This pinion drives the output wheel of a small robot servo. Heights count from the top of the gear beneath it on the same pin.

- Output wheel: 30 teeth, module 0.5, 20°, shifted -0.4, hardened; 11 mm between axes; face from 0.05 to 3.25 mm.
- A steel wheel, 2.4 mm thick, sits on this part from 3.55 to 5.95 mm and drives it. Its hole will follow this part's shape.
- A bronze bush, 3.01 mm outside, lines this part and runs on the pin.
- The case closes the space at 6.05 mm.
- Torque at stall 0.70 N·m, with 183 N at the output wheel.
- 30,000 a year, greased.

Module and spacing leave 2 × 11 / 0.5 - 30 = 14 teeth, shifted by +0.4 to match the wheel. Flank pressure at stall is about 1,640 MPa, so the part is case-hardened 16MnCr5, turned and hobbed before hardening.

Its 5.9 mm length spans both wheels. At the upper end the teeth are turned down from 8.3 to 7.5 mm over 2.4 mm. The driving wheel slips over this stub, and its torque passes through the teeth themselves. The step stops the wheel at the right height, and a 0.3 mm lead-in helps it on.

The bore is 3 mm and ground after hardening, because heat treatment moves it and the bush needs a light, even press. There are 1.57 mm of steel between bore and tooth roots.

CAD program (CadQuery, mm):

```python
"""Third pinion, drawn upside down: z = 0 is its upper end, 5.95 mm above the gear beneath it, and z runs down the pin."""

from math import acos, cos, pi, radians, sin, tan
import cadquery as cq

WALL = 1.2
LEAD_IN = 0.3
DECK_Z = 17.7  # top of the gear deck
FILM = 0.05
THIRD_PINION = (0.5, 14, 0)
PRESSURE_ANGLE, SHIFT, ADDENDUM = 20, 0.4, 0.9  # pinions +SHIFT, wheels -SHIFT; short teeth leave this pinion a land of 0.57 modules
BUSH_LEN = 2
SLEEVE_D = 3
STUB_ADDENDUM, EDGE_BREAK = 0.1, 0.1  # stub teeth that key a pinion in its wheel
WHEEL_GAP = 0.3  # between wheels that pass over each other: more than two gears can float
FIRST_WHEEL_W, SECOND_WHEEL_W, THIRD_WHEEL_W, OUTPUT_WHEEL_W = 1, 1.3, 2.4, 3.2


def tip_d(gear, shift):
    return gear[0] * (gear[1] + 2 * ADDENDUM + 2 * shift)


def root_d(gear, shift):
    return gear[0] * (gear[1] - 2.5 + 2 * shift)


def stub_d(pinion):
    return pinion[0] * (pinion[1] + 2 * SHIFT + 2 * STUB_ADDENDUM)


def polar(r, angle):
    return r * cos(angle), r * sin(angle)


MOTOR_Z = DECK_Z - WALL
FIRST_Z = MOTOR_Z + BUSH_LEN + FILM
SECOND_Z = FIRST_Z + FIRST_WHEEL_W + WHEEL_GAP
THIRD_Z = OUTPUT_WHEEL_Z = SECOND_Z + SECOND_WHEEL_W + WHEEL_GAP
GEAR_TOP_Z = OUTPUT_WHEEL_Z + OUTPUT_WHEEL_W + WHEEL_GAP + THIRD_WHEEL_W
THIRD_PINION_LEN = GEAR_TOP_Z - THIRD_Z


def tooth_outline(gear, shift):
    """Involute teeth with round roots; one tooth points along +x."""
    module, teeth, thinning = gear
    alpha, pitch = radians(PRESSURE_ANGLE), 2 * pi / teeth
    base_r, tip_r, root_r = module * teeth / 2 * cos(alpha), tip_d(gear, shift) / 2, root_d(gear, shift) / 2
    foot_r = max(base_r, root_r + 0.25 * module)
    mid_r = 0.55 * foot_r + 0.45 * tip_r

    def half_angle(r):
        roll = acos(base_r / r)
        return (pi / 2 + 2 * shift * tan(alpha) - thinning / module) / teeth + tan(alpha) - alpha - tan(roll) + roll

    foot, mid, tip = half_angle(foot_r), half_angle(mid_r), half_angle(tip_r)
    outline = cq.Workplane("XY").moveTo(*polar(foot_r, -foot))
    for k in range(teeth):
        a = k * pitch
        outline = (
            outline
            .threePointArc(polar(mid_r, a - mid), polar(tip_r, a - tip))
            .threePointArc(polar(tip_r, a), polar(tip_r, a + tip))
            .threePointArc(polar(mid_r, a + mid), polar(foot_r, a + foot))
            .threePointArc(polar(root_r, a + pitch / 2), polar(foot_r, a + pitch - foot))
        )
    return outline.close()


def pinion_profile(pinion, length, stub_len):
    """The turned outside of a pinion as (radius, height), from its stub at z = 0 to its working end."""
    tip_r, stub_r, c = tip_d(pinion, SHIFT) / 2, stub_d(pinion) / 2, EDGE_BREAK
    lead_in = LEAD_IN if stub_len > FIRST_WHEEL_W else c  # a thin wheel needs all of its seat
    stub = [(stub_r - lead_in, 0), (stub_r, lead_in), (stub_r, stub_len), (tip_r, stub_len)] if stub_len else [(tip_r - c, 0), (tip_r, c)]
    return [*stub, (tip_r, length - c), (tip_r - c, length)]


pinion = THIRD_PINION
length = THIRD_PINION_LEN
stub_len = THIRD_WHEEL_W
bore = SLEEVE_D

# the bore, with a lead-in cone at each mouth
bore_profile = [
    (bore / 2 + EDGE_BREAK, length),
    (bore / 2, length - EDGE_BREAK),
    (bore / 2, EDGE_BREAK),
    (bore / 2 + EDGE_BREAK, 0),
]
blank = (
    cq.Workplane("YZ")
    .polyline([*pinion_profile(pinion, length, stub_len), *bore_profile])
    .close()
    .revolve(360, (0, 0, 0), (0, 1, 0))
)
teeth = tooth_outline(pinion, SHIFT).extrude(length)

result = blank.intersect(teeth)
```
